This fixed post centres a turntable and leads its cords up through the middle. Heights are from the base plate it stands on. Two 32008 taper roller bearings (bore 40, width 19) have their outer back faces at 31 and 105 mm, with a loose spacer between them and an M40 x 1.5 lock nut above. A shaft seal for 45 mm runs at 22 to 29 mm. Round the foot sits a gear wheel, 20 thick with a 100 mm bore, which the post must centre. Six M8 screws come up through the plate on an 82 mm circle. Two cords, 18.5 x 5.5 mm together, pass inside, round a bush 48 across and 10 high at the bottom. A slip ring's 22 mm stem enters 13 mm deep at 129 mm and must be locked. Gear forces push sideways with 3.4 kN, taken as midway between the bearings. Yearly need: 30.

Everything here is round and on one axis, so it is turned from C45 bar in two chuckings, with both bearing seats cut in the second so that they run true to each other.

The foot is a flange 20 mm thick and 99.96 across, which centres the gear wheel and gives the M8 threads their full depth. Above it come the 45 mm seal seat, a shoulder at 31 mm for the lower bearing, and a 40 mm seat with 0.02 mm of play. The cones slide on, and the nut clamps them on their spacer.

The bore is 22 mm, for the cords and the slip ring's stem, and widens at the foot for the bush. The weakest loaded section is the 40 mm seat at its shoulder: 3,400 N x 37 mm over 5,700 mm³ is about 22 MPa. A 34 mm neck on top has an M5 cross thread that locks the stem.

The part in build123d (millimetres):

```python
"""Spindle. Its foot stands on z = 0, the top of the base plate; TAPER_Z, SPINDLE_THREAD and RING_SET_Z count from the floor, PLATE_Z = 11 lower."""

from build123d import *

HIGH = (Align.CENTER, Align.CENTER, Align.MAX)
PX = (1, 0, 0)
PY = (0, 1, 0)
PZ = (0, 0, 1)
NZ = (0, 0, -1)
LEAD_IN = 0.5


def at(point, way=PZ):
    """A place with its z along way."""
    return Location(Plane(point, x_dir=PY if abs(way[0]) > 0.9 else PX, z_dir=way))


def ring(d, count, z=0, way=PZ, start=0):
    """Places on a bolt circle."""
    return [Rot(0, 0, start + 360 * k / count) * at((d / 2, 0, z), way) for k in range(count)]


PLATE_T = 5
UNDERLAY_T = 6
PLATE_Z = UNDERLAY_T + PLATE_T
TRUMPET_D = 48
TRUMPET_UP = 10
GEAR_T = 20
GEAR_BORE = 100
SPINDLE_SCREWS = ring(82, 6, way=NZ)
BASE_TAP = 8
SPINDLE_D, SPINDLE_BORE, SPINDLE_L, SEAL_D, NECK_D = 40, 22, 129, 45, 34  # hollow spindle for two 32008 bearings
TAPER_Z = (42, 116)  # back faces of the two cones
SPINDLE_THREAD = (115, 128)  # M40 x 1.5 for a KM8 lock nut
SEAT_PLAY = 0.01
RING_SET_Z = 134


def turned(profile):
    """A body turned about z from its (radius, z) outline."""
    with BuildPart() as body:
        with BuildSketch(Plane.XZ):
            with BuildLine():
                Polyline(*profile, close=True)
            make_face()
        revolve(axis=Axis.Z)
    return body.part


def spindle_outside():
    """From the top face down to the flange's underside."""
    c, r, flange = LEAD_IN, SPINDLE_D / 2 - SEAT_PLAY, GEAR_BORE / 2 - 0.02
    shoulder, end = TAPER_Z[0] - PLATE_Z, SPINDLE_THREAD[1] - PLATE_Z
    return [(NECK_D / 2 - c, SPINDLE_L), (NECK_D / 2, SPINDLE_L - c), (NECK_D / 2, end), (r - 1.2, end), (r, end - 1.2), (r, shoulder),
            (SEAL_D / 2 - c, shoulder), (SEAL_D / 2, shoulder - 3 * c), (SEAL_D / 2, GEAR_T), (flange - c, GEAR_T), (flange, GEAR_T - c), (flange, 0)]


def spindle_mouth():
    """The seat of the cord bush."""
    r, deep = TRUMPET_D / 2 + 0.1, TRUMPET_UP + 0.1
    return [(r + LEAD_IN, 0), (r, LEAD_IN), (r, deep), (SPINDLE_BORE / 2, deep)]


RING_SET = at((NECK_D / 2, 0, RING_SET_Z - PLATE_Z), PX)

with BuildPart() as spindle:
    add(turned([*spindle_outside(), *spindle_mouth(), (SPINDLE_BORE / 2, SPINDLE_L)]))
    with Locations(*SPINDLE_SCREWS):
        Cylinder(BASE_TAP / 2, GEAR_T, align=HIGH, mode=Mode.SUBTRACT)
    with Locations(RING_SET):
        Cylinder(2.5, NECK_D / 2, align=HIGH, mode=Mode.SUBTRACT)  # M5, locks the slip ring's stem

result = spindle.part
```
